A folding toy quadcopter needs its chassis. Millimetres from the middle of four arm pivots: x starboard, y forward, z up.

- Pivots: ±25.5/−30.8 and ±25/31.2. Arm hubs: bore 4.6, z ±2.25. Starboard arms swing from 95° to −35° (rear) and −85° to 45° (front); port mirrored. Their root faces lie 1.8 from the pivot.
- A sprung plunger, nose radius 0.9, reaching to 1.75 from the axis, must hold each arm at both ends.
- Upper shell: seam z −2.4, screwed down each pivot at z 2.8.
- Battery: 26.6 wide at its floor, z −8.5, and 26.9 at z 0.4, from the tail to y 24.5; its connector, 8 wide, to y 25.35 above z −2.3.
- Circuit board: underside z 2.5; screws ±6.6/26.9; tabs ±14.5 at y 7.5 and −25.5.
- Belly cover: joint z −9.5; screws ±9.3 at y −13 and 22.7; sills for snaps ±10.9/2.65, z −15.
- Camera: 26.6 wide; axles 2.4 diameter, y 31, z −9.5; its top, 5.3 above them, must stop level; rubber brakes 1.5 square.
- Lamps: 3 diameter, ±8.8, z −0.3.
- Two 0.5 leads per arm need gripping.
- Four leads from the belly come up beside the battery; their plug, 5.8 x 3.7 x 1.15, must pass the floor. The camera's ribbon, 10.5 wide, swings behind it as it tilts.
- Load: 10 N, 25 from any pivot.
- 200,000 yearly; screws 1.4 x 4.

One ABS moulding, opened along z, can carry all these seats with walls of mostly 1 mm. Toward the tail the bay's sides thicken to 2.4 mm, and above the rubber brakes the cheeks beside the camera to 2.9 mm; sinks may show at both. Each pivot is a 4.4 mm post on a 5.4 mm foot, with the shell's screw down its middle, so no separate pin is needed. Two V notches run down the post with flanks at 24°. The open one lies 6° past the stop, so the plunger keeps pressing the arm home, and a ramp at the top pushes the plunger back as the arm is lowered on.

A 10 N push is 250 N mm at the pivot, so a lug beside each post meets the arm's root and shares the load with the shell. Ramped rails guide the battery. Ribs and fences rise from the bay's sides to carry the board's tabs. The belly snaps hang below the floor, and windows above them let the tool form their barbs without slides. The axle seats are half round, closed by the cover. Slotted forks grip the leads.

The part in CadQuery (millimetres):

```python
"""Lower frame."""

import math
import cadquery as cq

WALL, THIN_WALL = 1, 0.95
DRAFT, SHUT_OFF = 1, 3
PLAY = 0.15  # a side, where mouldings slide on each other
SIDES = (1, -1)
SEAM_Z = -2.4  # upper shell on lower frame
SHOULDER_Z = SEAM_Z - WALL
TUB_Z = -9.5  # lower frame on belly cover
BAY_Z = TUB_Z + WALL
REAR_PIVOT = (25.5, -30.8)
FRONT_PIVOT = (25, 31.2)
REAR_FOLDED, FRONT_FOLDED = 95, -85  # headings of the starboard arms, from +X toward +Y
FOLD = 130
ARM_ROOT = (1.8, 4.2)
POST_D, POST_TOP = 4.4, 2.8
FORK_AT, FORK_TURN = (9.6, -1), -60  # from the pivot toward the ear's root, and across toward its closed side; degrees
FORK_LENGTH, FORK_SLOT, FORK_ZS = 1.8, 0.9, (-0.9, 0.5)
EAR_R, EAR_SPREAD, EAR_REACH, EAR_CHAMFER = 5, 4.5, 17, 0.9
REAR_EAR, FRONT_EAR = -36, 34  # headings
EAR_UNDER_Z = -4
POST_FOOT_D = 5.4
STOP_BLOCK = [(ARM_ROOT[0] - 0.02, -3.2, 0), (0.6, -3.65, 0), (-1, -3.65, 0), (-1, -4.5, 0), (ARM_ROOT[0] - 0.02, -4.4, 0)]
STOP_LUG, STOP_LUG_Z = [*STOP_BLOCK[:3], (-1, -4.85, 0), (0.6, -4.85, 0), (STOP_BLOCK[0][0], -4.55, 0)], -1.1
NOTCH_DEPTH, NOTCH_SLOPE = 0.45, 24  # lift of the plunger; degrees
NOTCH_BEYOND = 6  # degrees past the open stop, so that the plunger keeps the arm pressed on it
NOTCH_RAMP = (0.45, 1.2)  # deeper at the post's top, over this height: it pushes the plunger back as the arm goes on
PLUNGER_WIDTH = 1.8
PLUNGER_NOSE = POST_D / 2 - NOTCH_DEPTH + PLUNGER_WIDTH / 2
WAIST_X, NOSE_Y = 16.6, 39
SHOULDERS = [(13.4, NOSE_Y, 1.5), (19.8, 33.4, 0), (19.8, 15.2, 1), (WAIST_X, 11.5, 0), (WAIST_X, -18.5, 0), (19.4, -24, 0), (19.4, -33.5, 0), (16.4, -36.4, 0), (12.8, -38.6, 2)]
SHOULDER_CHAMFER = 0.4
NOSE_LOBE = [(11.8, 37.2, 0), (15.3, 36.4, 0), (15.1, 39.7, 1), (11.8, 39.7, 0.5)]
TUB_TOP = [(16.4, 33.8, 0.6), (16.4, -18, 0), (15.9, -31, 0), (14.9, -36.6, 0)]
TUB_BOTTOM = [(16.3, 33.1, 0.6), (16.3, -18.1, 0), (14.9, -27, 0), (14.6, -30.7, 0)]
BAY_X = 13.6
BAY_FRONT_Y = 24.5
BAY = [(15.3, BAY_FRONT_Y, 0.5), (15.3, -17.5, 0), (BAY_X, -26.5, 0), (BAY_X, -45, 0)]
BAY_RIB_X, BAY_RIB_YS = 13.8, (-15, -8, 7.5)
BAY_RIB_OUT, BOARD_POST_OUT = WAIST_X - WALL - 0.3, 14.9  # at the seam; under the flight board, where the upper shell leans in
RAIL_YS, RAIL_HEIGHT, RAMP = ((-28.5, -7), (0.5, BAY_FRONT_Y + 0.3)), 1.3, (2.5, 0.9)
FENCE = [(13.75, -32.5, 0), (13.75, -26.5, 0), (14.6, -22, 0), (15.5, -22, 0), (14.65, -26.5, 0), (14.65, -32.5, 0)]  # between the rear leads and the battery
FLOOR_WINDOWS = ((6, -20, -11), (10.5, -9, -1.5), (8.2, 0.3, 5), (10.5, 6.8, 19))  # half width, from, to
LEAD_SLOT = (13.5, 15.2, -6.5, 0)  # it passes the plug of the belly's leads edge on
HOOK_WINDOW = (9.4, 11.4, 0.6, 4.7)
HOOK_X, HOOK_BARB, HOOK_SILL_Z = 10.9, 0.45, -15
BARB_Z = HOOK_SILL_Z - 0.05
TILT_Y = 31
CAMERA_HALF = (13.2, 5.3)
CAMERA_SEAM = 3.1
CHEEK_X = 13.45
RECESS_Y = 25.5
STUB_D, STUB_END = 2.4, 15.2
CAMERA_STOP_X = 10
BRAKE_SIZE, BRAKE_LENGTH, BRAKE_SQUEEZE, BRAKE_X = 1.5, 3, 0.45, 14.3
BRAKE_Z = TUB_Z + STUB_D / 2 - BRAKE_SQUEEZE
RIBBON_SLOT = (11.5, 1)
PACK_BOTTOM = [(13.3, 24.4, 1), (13.3, -35.2, 5), (8.4, -38.3, 3)]
RAIL_X = PACK_BOTTOM[0][0] + PLAY
SOCKET_BODY = (8, 4.4, 2.7)
PLUG_Y = 25.5
BOARD_THICKNESS = 0.8
FLIGHT_Z = 2.5
FLIGHT_TOP_Z = FLIGHT_Z + BOARD_THICKNESS
FLIGHT_TAB_X = 14.5
FLIGHT_TAB_YS = (BAY_RIB_YS[2], -25.5)
FLIGHT_SCREWS = [(side * 6.6, 26.9) for side in SIDES]
COVER_SCREWS = [(s * 9.3, y) for y in (-13, 22.7) for s in SIDES]
SCREW_LENGTH = 4
PILOT_D, CLEAR_D, BOSS_D, WELL_D = 1.1, 1.6, 3, 3.1
WELL_Z = BAY_Z - 1.3
LAMP_X = 8.8
LAMP_Y = 34.2
LAMP_Z = -0.3
LAMP_D = 3
CORNERS = [
    ((s * pivot[0], pivot[1]), 90 + s * (ear - 90), 90 + s * (folded - 90), s * hand)
    for pivot, ear, folded, hand in ((REAR_PIVOT, REAR_EAR, REAR_FOLDED, 1), (FRONT_PIVOT, FRONT_EAR, FRONT_FOLDED, -1))
    for s in SIDES
]
PIVOTS = [corner[0] for corner in CORNERS]


def plan(corners, z, inset=0):
    """A level outline through corners (x, y, radius), drawn in by inset."""
    points = [cq.Vector(x, y, z) for x, y, _ in corners]
    turn = math.copysign(1, sum(a.cross(b).z for a, b in zip(points, points[1:] + points[:1])))
    runs = []
    for k, (_, _, radius) in enumerate(corners):
        before, after = (points[k] - points[k - 1]).normalized(), (points[(k + 1) % len(points)] - points[k]).normalized()
        corner = points[k] + cq.Vector(0, 0, turn).cross(before + after) * (inset / (1 + before.dot(after)))
        if radius:
            radius = max(radius - math.copysign(1, turn * before.cross(after).z) * inset, 0.2)
            half = before.getAngle(after) / 2
            reach, bulge = radius * math.tan(half), radius / math.cos(half) - radius
            runs.append([corner - before * reach, corner + (after - before).normalized() * bulge, corner + after * reach])
        else:
            runs.append([corner])
    edges = []
    for run, following in zip(runs, runs[1:] + runs[:1]):
        edges += [cq.Edge.makeThreePointArc(*run)] if len(run) == 3 else []
        edges.append(cq.Edge.makeLine(run[-1], following[0]))
    return cq.Wire.assembleEdges(edges)


def loft(sections):
    return cq.Workplane(obj=cq.Solid.makeLoft(sections, True))


def both(half):
    return [*half, *((-x, y, r) for x, y, r in reversed(half))]


def oblong(x0, x1, y0, y1, r=0):
    return [(x0, y0, r), (x1, y0, r), (x1, y1, r), (x0, y1, r)]


def on_side(corners, side):
    return [(side * x, y, r) for x, y, r in corners]


def turned(corners, origin, heading, hand=1):
    """Corners given along and across a heading, laid out from origin."""
    c, s = math.cos(math.radians(heading)), math.sin(math.radians(heading))
    return [(origin[0] + u * c - hand * v * s, origin[1] + u * s + hand * v * c, r) for u, v, r in corners]


def lean(height, angle=DRAFT):
    return abs(height) * math.tan(math.radians(angle))


def drafted(corners, z0, z1, angle=DRAFT, inset=0):
    """Two sections for a loft that narrows from z0 to z1."""
    return [plan(corners, z0, inset), plan(corners, z1, inset + lean(z1 - z0, angle))]


def upright(corners, z0, z1):
    return drafted(corners, z0, z1, 0)


def round_drafted(at, d, z0, z1, angle=DRAFT):
    """Two circles for a boss or a cored hole that narrows from z0 to z1."""
    return [cq.Wire.makeCircle(r, cq.Vector(*at, z), cq.Vector(0, 0, 1)) for r, z in ((d / 2, z0), (d / 2 - lean(z1 - z0, angle), z1))]


def in_ear(corners, pivot, ear, hand):
    """Corners given from a pivot toward its ear's root, and across toward the ear's closed side."""
    return turned(corners, pivot, ear + 180, hand)


def ear_plan(pivot, heading, z, inset=0, reach=EAR_REACH):
    r, spread = EAR_R - inset, math.radians(EAR_SPREAD)
    u, v = r * math.sin(spread), r * math.cos(spread)
    root = v + (reach + u) * math.tan(spread)
    a, tip, b, c, d = [cq.Vector(x, y, z) for x, y, _ in turned([(u, -v, 0), (r, 0, 0), (u, v, 0), (-reach, root, 0), (-reach, -root, 0)], pivot, heading)]
    return cq.Wire.assembleEdges([cq.Edge.makeThreePointArc(a, tip, b), cq.Edge.makeLine(b, c), cq.Edge.makeLine(c, d), cq.Edge.makeLine(d, a)])


def recess_sections(z0, z1):
    return drafted(oblong(-CHEEK_X - lean(z1 - z0), CHEEK_X + lean(z1 - z0), RECESS_Y, 45), z0, z1)


def hook_window(side):
    return on_side(oblong(HOOK_X - 0.1, HOOK_X + 1.4, HOOK_WINDOW[2] + 0.1, HOOK_WINDOW[3] - 0.1), side)


SOCKET_RELIEF = oblong(-SOCKET_BODY[0] / 2 - 0.6, SOCKET_BODY[0] / 2 + 0.6, BAY_FRONT_Y - 1, PLUG_Y + 0.3)
SOCKET_RELIEF_Z = SEAM_Z - 0.3
RIBBON_WAY = oblong(-RIBBON_SLOT[0] / 2 - 0.2, RIBBON_SLOT[0] / 2 + 0.2, BAY_FRONT_Y - 1, RECESS_Y + 1)


def stub_seat():
    """The seat of the camera's stub axles, half in the frame and half in the cover."""
    return cq.Workplane("YZ", origin=(0, TILT_Y, TUB_Z)).circle(STUB_D / 2 + PLAY / 2)


def notch_sections(pivot, heading):
    """A V notch down a post, with a ramp at its top."""
    slope = math.radians(NOTCH_SLOPE)
    apex, (deeper, ramp) = PLUNGER_NOSE - PLUNGER_WIDTH / 2 / math.cos(slope), NOTCH_RAMP
    sections = []
    for z, shift in ((SEAM_Z, lean(SEAM_Z, 0.6)), (POST_TOP - ramp, -lean(POST_TOP - ramp, 0.6)), (POST_TOP, -deeper)):
        flank = apex + shift + 2 * math.tan(slope)
        sections.append(plan(turned([(apex + shift, 0, 0.6), (flank, -2, 0), (3.4, -2, 0), (3.4, 2, 0), (flank, 2, 0)], pivot, heading), z))
    return sections


def fork_plan(pivot, ear, hand, half):
    (x, y, _), = in_ear([(*FORK_AT, 0)], pivot, ear, hand)
    return turned(oblong(0, FORK_LENGTH, -half, half), (x, y), ear + 180 + hand * FORK_TURN)


def shoulder(outline):
    return loft([plan(outline, SHOULDER_Z, SHOULDER_CHAMFER), *upright(outline, SHOULDER_Z + SHOULDER_CHAMFER, SEAM_Z)])


hook_y0, hook_y1 = HOOK_WINDOW[2] + 0.4, HOOK_WINDOW[3] - 0.4
frame = shoulder(both(SHOULDERS))
for side in SIDES:
    frame = frame.union(shoulder(on_side(NOSE_LOBE, side)))
frame = frame.union(loft([plan(both(TUB_BOTTOM), TUB_Z), *upright(both(TUB_TOP), SHOULDER_Z, SHOULDER_Z + SHOULDER_CHAMFER)]))
frame = frame.union(loft(upright(both([(13, -27, 0), (13, -31, 0), (11.7, -35.8, 3.2)]), TUB_Z, BAY_Z)))  # floor over the cover's prongs
for pivot, heading, *_ in CORNERS:
    frame = frame.union(loft([ear_plan(pivot, heading, z, inset) for z, inset in ((EAR_UNDER_Z, EAR_CHAMFER), (EAR_UNDER_Z + EAR_CHAMFER - 0.1, 0), (SEAM_Z, 0))]))
    pocket = ((z, lean(z - SEAM_Z, 2 * DRAFT)) for z in (SEAM_Z, EAR_UNDER_Z + WALL))
    frame = frame.cut(loft([ear_plan(pivot, heading, z, 1.3 + inset, 7 - inset) for z, inset in pocket]))
frame = frame.cut(loft(drafted(both(BAY), BAY_Z, 0, -DRAFT)))
frame = frame.cut(loft(recess_sections(TUB_Z, SHOULDER_Z)))

# Pivot posts with the detents' notches, and the stop lugs beside them
post = [(0, EAR_UNDER_Z + WALL), (POST_FOOT_D / 2 + 0.05, EAR_UNDER_Z + WALL), (POST_FOOT_D / 2, SEAM_Z)]
post += [(POST_D / 2 + 0.02, SEAM_Z), (POST_D / 2 - 0.03, POST_TOP - 0.2), (POST_D / 2 - 0.2, POST_TOP), (0, POST_TOP)]
for pivot, _, folded, hand in CORNERS:
    frame = frame.union(cq.Workplane("XZ", origin=(*pivot, 0)).polyline(post).close().revolve(360, (0, 0), (0, 1)))
    for heading in (folded, folded - hand * (FOLD + NOTCH_BEYOND)):
        frame = frame.cut(loft(notch_sections(pivot, heading)))
    frame = frame.union(loft(drafted(turned(STOP_LUG, pivot, folded - hand * FOLD, hand), EAR_UNDER_Z + WALL, STOP_LUG_Z, inset=-0.02)))
frame = frame.cut(cq.Workplane(origin=(0, 0, POST_TOP)).pushPoints(PIVOTS).circle(PILOT_D / 2).extrude(-SCREW_LENGTH - 0.5))

# The battery's rails, room for its socket, and ribs that set the upper shell; the foremost carry the flight board
frame = frame.cut(loft(drafted(SOCKET_RELIEF, SOCKET_RELIEF_Z, SEAM_Z, -30)))
for side in SIDES:
    for y0, y1 in RAIL_YS:
        rail = [(RAIL_X + 0.6, y0, 0), (RAIL_X + THIN_WALL, y0, 0), (RAIL_X + THIN_WALL, y1, 0), (RAIL_X, y1, 0), (RAIL_X, y0 + RAMP[0], 0)]
        frame = frame.union(loft(drafted(on_side(rail, side), BAY_Z, BAY_Z + RAIL_HEIGHT)))
    for y in BAY_RIB_YS:
        head = (FLIGHT_Z, BOARD_POST_OUT) if y in FLIGHT_TAB_YS else (SEAM_Z + 1, BAY_RIB_OUT)
        frame = frame.union(loft(drafted(on_side(oblong(BAY_RIB_X - 0.06, 16, y - 0.6, y + 0.6), side), BAY_Z - 0.3, SEAM_Z, 0.6)))
        frame = frame.union(loft([plan(on_side(oblong(BAY_RIB_X + 0.02, out, y - 0.52, y + 0.52), side), z, lean(z - SEAM_Z, 0.6)) for z, out in ((SEAM_Z, BAY_RIB_OUT), head)]))
    # The fence carries the board's rear tab, and a lip beside the tab sets it
    frame = frame.union(loft(drafted(on_side(FENCE, side), SEAM_Z, FLIGHT_Z, 0.6, -0.04)))
    lip = oblong(FLIGHT_TAB_X + 0.1, FLIGHT_TAB_X + 0.1 + WALL, FLIGHT_TAB_YS[1] - 0.55, FLIGHT_TAB_YS[1] + 0.55)
    frame = frame.union(loft(drafted(on_side(lip, side), SEAM_Z, FLIGHT_TOP_Z - 0.2, 0.6)))

# Bosses of the flight board, and the forks that grip the motors' leads
for at in FLIGHT_SCREWS:
    frame = frame.union(loft(round_drafted(at, BOSS_D + 0.1, SEAM_Z, FLIGHT_Z)))
frame = frame.cut(cq.Workplane(origin=(0, 0, FLIGHT_Z)).pushPoints(FLIGHT_SCREWS).circle(PILOT_D / 2).extrude(-SCREW_LENGTH))
for pivot, ear, _, hand in CORNERS:
    frame = frame.union(loft(drafted(fork_plan(pivot, ear, hand, FORK_SLOT / 2 + WALL), SEAM_Z, FORK_ZS[1])))
    slot = fork_plan(pivot, ear, hand, FORK_SLOT / 2)
    frame = frame.cut(loft([*upright(slot, FORK_ZS[0], FORK_ZS[1] - 0.3), plan(slot, FORK_ZS[1], -0.3)]))

# Wells of the cover's screws, openings in the floor, and the two snap hooks
for at in COVER_SCREWS:
    frame = frame.union(loft(round_drafted(at, WELL_D + 2 * WALL, TUB_Z, WELL_Z - WALL)))
frame = (
    frame.copyWorkplane(cq.Workplane("XY", origin=(0, 0, BAY_Z)))
    .pushPoints(COVER_SCREWS)
    .cboreHole(CLEAR_D, WELL_D, BAY_Z - WELL_Z, 3)
)
for opening in (*(oblong(-half, half, *ys, 1.5) for half, *ys in FLOOR_WINDOWS), oblong(*LEAD_SLOT, 0.5), *map(hook_window, SIDES)):
    frame = frame.cut(loft(upright(opening, TUB_Z, BAY_Z)))
for side in SIDES:
    blade = ((TUB_Z, HOOK_X - 1.15, HOOK_X - 0.1, 0), (BARB_Z, HOOK_X - 0.95, HOOK_X, 0.1))
    barb = ((BARB_Z, HOOK_X - 0.95, HOOK_X + HOOK_BARB, 0.1), (BARB_Z - 0.25, HOOK_X - 0.94, HOOK_X + HOOK_BARB, 0.11), (BARB_Z - 1.2, HOOK_X - 0.9, HOOK_X - 0.15, 0.13))
    for levels in (blade, barb):
        frame = frame.union(loft([plan(on_side(oblong(x0, x1, hook_y0 + dy, hook_y1 - dy), side), z) for z, x0, x1, dy in levels]))

# Cheeks: cored from below, with the upper half of the camera's seats and the slots of its friction pads;
# a gap in the wall behind lets the ribbon swing, and a pad on each cheek stops the camera level
frame = frame.cut(stub_seat().extrude(STUB_END + 0.2, both=True))
for side in SIDES:
    core = oblong(CHEEK_X + WALL, 15.45, RECESS_Y + 0.2, TILT_Y - STUB_D / 2 - WALL - 0.1)
    frame = frame.cut(loft(drafted(on_side(core, side), TUB_Z, SHOULDER_Z - 1, 0.6)))
    slot = oblong(CHEEK_X - 0.5, BRAKE_X + BRAKE_SIZE / 2 + 0.1, TILT_Y - BRAKE_SIZE / 2, TILT_Y + BRAKE_SIZE / 2)
    frame = frame.cut(loft(drafted(on_side(slot, side), TUB_Z, BRAKE_Z + BRAKE_LENGTH)))
frame = frame.cut(loft(drafted(RIBBON_WAY, TUB_Z, TUB_Z + 4, SHUT_OFF)))
for side in SIDES:
    pad = oblong(CAMERA_STOP_X, CHEEK_X + 0.5, TILT_Y + CAMERA_SEAM - 1.6, TILT_Y + CAMERA_SEAM + 0.6)
    frame = frame.union(loft(upright(on_side(pad, side), SHOULDER_Z, TUB_Z + CAMERA_HALF[1] + 0.02)))

# Cradles of the head lamps
for side in SIDES:
    for y0, y1 in ((LAMP_Y + 1.05, LAMP_Y + 2.3), (NOSE_Y - 1.3, NOSE_Y - 0.1)):
        frame = frame.union(loft(upright(oblong(side * LAMP_X - LAMP_D / 2, side * LAMP_X + LAMP_D / 2, y0, y1), SEAM_Z, LAMP_Z - 0.7)))
lamps = cq.Workplane("XZ", origin=(0, NOSE_Y, LAMP_Z)).pushPoints([(side * LAMP_X, 0) for side in SIDES]).circle(LAMP_D / 2 + 0.03).extrude(5)
frame = frame.cut(lamps)

result = frame
```
